To free a pair of locked pliers, the user presses a small lever inside the moving handle. Datum: the lever's pivot E, x toward the handle's tail, y out of the handle's open side.

- It pivots on a 2.9 mm rivet in a round-backed channel 10 mm wide inside, and needs 0.15 mm of play a side.
- The toggle link, 6 mm thick, has a hump with an R5 crown. Locked, the crown's centre is at (−22.7, 5.2). The lever must raise it to (−22.6, 11.1).
- Locked, the hump must rest on the lever's nose and press it on to the channel's floor, at (−28, −1.6).
- The tail must be within a fingertip's reach near the handle's end, 56 mm behind E, and should rise by itself when the tool locks.
- Allow 2.4 kN on the pivot when locked.
- Damp, oily use; 50,000 a year.

The hump has to rise about 6 mm at roughly 22 mm from the pivot, which takes some 15° of rocking. The lever is a channel pressed from 1.5 mm C45 sheet, nested in the handle's own channel.

At the pivot it is 9.7 mm wide, filling the handle but for 0.15 mm a side, so it can't wobble. Ahead of that it narrows to a 6.6 mm nose that fits the handle's round floor.

The nose has two faces. A cam behind the hump starts it moving, and a tongue beneath then lifts it. In the lock the hump bears on the cam, about 1 mm clear of the tongue, and so turns the tongue down on to the floor. That rocks the tail up, so no return spring is needed.

The tail runs 56.5 mm back, twice the length of the nose, for leverage. Two walls share 2.4 kN at the pivot: 2,400 / (2 × 1.5 × 2.9) = 276 MPa. The lever is hardened to 47 HRC and nickel plated.

CAD program (CadQuery, mm):

```python
"""Release lever."""

import cadquery as cq

PIN_HOLE = 3
MOVING_SHEET = 2
SIDE_PLAY = 0.15                                # between lever and handle, each side; set on a shim as the rivet draws the handle's walls in
GRIP = 14
LEVER_SHEET, LEVER_WIDTH = 1.5, GRIP - 2 * (MOVING_SHEET + SIDE_PLAY)
LEVER_BACK = [(-30, 5.2, 6.6), (-16, -0.1, 6.6), (-4, -4.2, LEVER_WIDTH), (4, -5.6, LEVER_WIDTH), (16, -7, 9.4), (30, -8.3, 9.2),
              (44, -9.3, 9.2), (59, -10.5, 9.2)]
LEVER_SIDE = [(-27.7, -15, 0), (-27.7, 5.9, 0.8), (-19.9, 2.8, 4), (-15.8, 8.4, 3),     # a tongue under the hump, and a cam behind it
              (1, 3.9, 10), (20, -1.4, 40), (56.5, -8.2, 1.5), (56.5, -15, 0)]
LEVER_ROWS = [(*row, 25) for row in LEVER_BACK]


def outline(rows):
    face = cq.Face.makeFromWires(cq.Wire.makePolygon([cq.Vector(*row[:2]) for row in rows], close=True))
    for x, y, radius in rows:
        if radius:
            corner = min(face.Vertices(), key=lambda v: (v.Center() - cq.Vector(x, y)).Length)
            face = face.fillet2D(radius, [corner])
    return face.outerWire()


def even(rows, step=3):
    """Rows at even steps along x, on curves that pass through the given ones and never overshoot them."""
    xs = [row[0] for row in rows]
    rates = [[(v - u) / (b[0] - a[0]) for u, v in zip(a, b)] for a, b in zip(rows, rows[1:])]
    slopes = [rates[0], *([2 * p * q / (p + q) if p * q > 0 else 0 for p, q in zip(a, b)] for a, b in zip(rates, rates[1:])), rates[-1]]
    count = round((xs[-1] - xs[0]) / step)
    for x in (xs[0] + (xs[-1] - xs[0]) * i / count for i in range(count + 1)):
        k = min(sum(start <= x for start in xs), len(xs) - 1)
        h = xs[k] - xs[k - 1]
        t = (x - xs[k - 1]) / h
        yield [a + (b - a) * t * t * (3 - 2 * t) + h * t * (1 - t) * (p - (p + q) * t) for a, b, p, q in zip(rows[k - 1], rows[k], slopes[k - 1], slopes[k])]


def channel(rows, wall=0):
    """A loft through rows of (x, back, width, belly), round at back and belly; with a wall, the room inside it."""
    sections = []
    for x, back, width, belly in even(rows):
        up, r = (1 if back > belly else -1), width / 2 - wall
        a, b = back - up * width / 2, belly + up * width / 2
        sections.append(
            cq.Workplane("YZ", origin=(x, 0, 0))
            .moveTo(a, -r)
            .threePointArc((a + up * r, 0), (a, r))
            .lineTo(b, r)
            .threePointArc((b - up * r, 0), (b, -r))
            .close()
            .val()
        )
    return cq.Workplane(obj=cq.Solid.makeLoft(sections))


side = cq.Workplane(obj=outline(LEVER_SIDE)).toPending().extrude(LEVER_WIDTH, both=True)

result = (
    channel(LEVER_ROWS)
    .cut(channel(LEVER_ROWS, LEVER_SHEET))
    .intersect(side)
    .cut(cq.Workplane("XY").circle(PIN_HOLE / 2).extrude(LEVER_WIDTH, both=True))
)
```
